A gripper's piston pulls and pushes a crosshead through this rod.

- Piston end: enters an 8 mm socket, 5 mm deep, against a flat floor. An M4 × 8 screw comes through the floor. An 8 × 1 O-ring in the socket's wall, 2.4 to 3.8 mm from the floor, seals on the rod.
- Crosshead end: is pressed into a 7.95 mm socket, 5.8 mm deep, against a flat floor, again with an M4 × 8 screw. The socket's last 0.5 mm is only 7.8 mm wide.
- Distance between the two floors: 38.05 mm.
- Between them it slides in an 8 mm PTFE-lined bush and a nitrile lip seal. The seal's free lip is 7.5 mm across and goes on over the piston end.
- Loads at 8 bar: 385 N pull, 425 N push; the pull brings 8.5 N m of bending at the bush when only one side of the crosshead is loaded.
- Moist compressed air, food-grade grease, 5 million cycles.
- 3,000 a year.

Bending decides the material. On a 7.97 mm rod, 8.5 N m gives about 175 MPa, allowing for the screw hole that ends near the bush. Tempered 420 stainless carries that, resists moist air and grinds to a good sealing surface.

The ends are turned, drilled and tapped, then the rod is ground centreless. One diameter therefore serves all three fits: 0.03 mm loose in the piston, running in the bush, and 0.02 mm tight in the crosshead. The full diameter goes into both sockets, so they take the bending and the screws only the pull.

The piston end tapers to 7 mm at 20°, narrower than the free lip of the seal, which then slides on without being cut. The taper is 1.3 mm long, so the O-ring in the piston seals on the full diameter. The crosshead end narrows to 7.5 mm over 0.8 mm to start the press fit and to reach the floor. That is too short: where the socket narrows to 7.8 mm, the rod measures 7.794 mm, and if the reamer stops only 0.1 mm higher, the rod jams before it reaches the floor. The narrowing must become 1.2 mm long: the rod then measures 7.70 mm there, and 4.6 mm of its full diameter still sits in the socket. Each M4 thread is 7.5 mm deep in a 9.5 mm drilling, which leaves the middle solid.

The model, in CadQuery:

```python
"""Rod."""

import math
import cadquery as cq

PITCH = {3: 0.5, 4: 0.7, 5: 0.8}  # ISO metric coarse
DRILL_POINT = 140
LEAD_IN = 0.3
SEAL_LEAD = 20  # degrees, of every cone that leads a seal in
BLOCK_H = 41
FLOOR = 5  # under the blind bore
FLANGE_T = 1
CARRIER_H = 4.5
BUMPER_T = 2
BEAD_H = 1
PIVOT_H = 14
FORK_ANGLE, FORK_OFFSET = 50, 1.5  # the slot by which the crosshead swings a jaw: its angle, and how far its line passes from the jaw's pivot
ARM = 7.5  # from a jaw's pivot to the line of the crosshead's pin that drives it
DRIVE_PIN_H = 5.3
CROSS_SOCKET_H = 5.8
CROSS_SCREW = 4
PISTON_LAND = 1
GUIDE_GROOVE = 2.5
SEAL_GROOVE = 2.5
MAGNET_GROOVE = 3.2
RECESS_H = 2.8
PISTON_SCREW = 4
SOCKET_H = 5
ROD_D, ROD_TIP_D = 7.97, 7  # the tip is narrower than the free lip of the rod seal
ROD_END_D, ROD_END_H = 7.5, 0.8  # lead-in at the crosshead's end
ROD_THREAD, ROD_DRILL = 7.5, 9.5
JAW_POSE, JAW_OPEN = 28, 90
HEAD_Z = BLOCK_H + FLANGE_T
PIVOT_Z = HEAD_Z + PIVOT_H
CARRIER_Z = BLOCK_H - CARRIER_H
RIM_Z = BEAD_H + BUMPER_T
GUIDE_Z = RIM_Z + PISTON_LAND
SEAL_Z = GUIDE_Z + GUIDE_GROOVE + PISTON_LAND
MAGNET_Z = SEAL_Z + SEAL_GROOVE + PISTON_LAND
PISTON_H = MAGNET_Z + MAGNET_GROOVE + PISTON_LAND
SOCKET_TOP = PISTON_H - RECESS_H
STROKE = CARRIER_Z - BUMPER_T - PISTON_H + BEAD_H - FLOOR
PIN_TOP, PIN_Z = (PIVOT_Z + ARM * math.tan(a) + FORK_OFFSET / math.cos(a) for a in (math.radians(j - FORK_ANGLE) for j in (JAW_OPEN, JAW_POSE)))
LIFT = STROKE - (PIN_TOP - PIN_Z)
PISTON_Z = FLOOR - BEAD_H + LIFT
ROD_Z = PISTON_Z + SOCKET_TOP - SOCKET_H
CROSS_Z = PIN_Z - DRIVE_PIN_H
ROD_L = CROSS_Z + CROSS_SOCKET_H - ROD_Z
ROD_LEAD_H = (ROD_D - ROD_TIP_D) / 2 / math.tan(math.radians(SEAL_LEAD))


def point_length(d):
    """Height of a drill's cone."""
    return d / 2 / math.tan(math.radians(DRILL_POINT / 2))


def turned(profile):
    """The solid that a closed list of (radius, z) sweeps about Z."""
    return cq.Workplane("XZ").polyline(profile).close().revolve(360, (0, 0), (0, 1))


def tapped(d, thread, drill_depth, mouth):
    """A tapped hole down from z = 0: lead-in, full size, then the drilled end with its cone."""
    drill = d - PITCH[d]
    return turned([(0, 0), (mouth / 2, 0), (d / 2, -(mouth - d) / 2), (d / 2, -thread), (drill / 2, -thread),
                   (drill / 2, -drill_depth), (0, -drill_depth - point_length(drill))])


r, c = ROD_D / 2, LEAD_IN
result = (
    turned([(0, 0), (ROD_TIP_D / 2, 0), (r, ROD_LEAD_H), (r, ROD_L - ROD_END_H), (ROD_END_D / 2, ROD_L), (0, ROD_L)])
    .cut(tapped(CROSS_SCREW, ROD_THREAD, ROD_DRILL, CROSS_SCREW + c).translate((0, 0, ROD_L)))
    .cut(tapped(PISTON_SCREW, ROD_THREAD, ROD_DRILL, PISTON_SCREW + c).rotate((0, 0, 0), (1, 0, 0), 180))
)
```
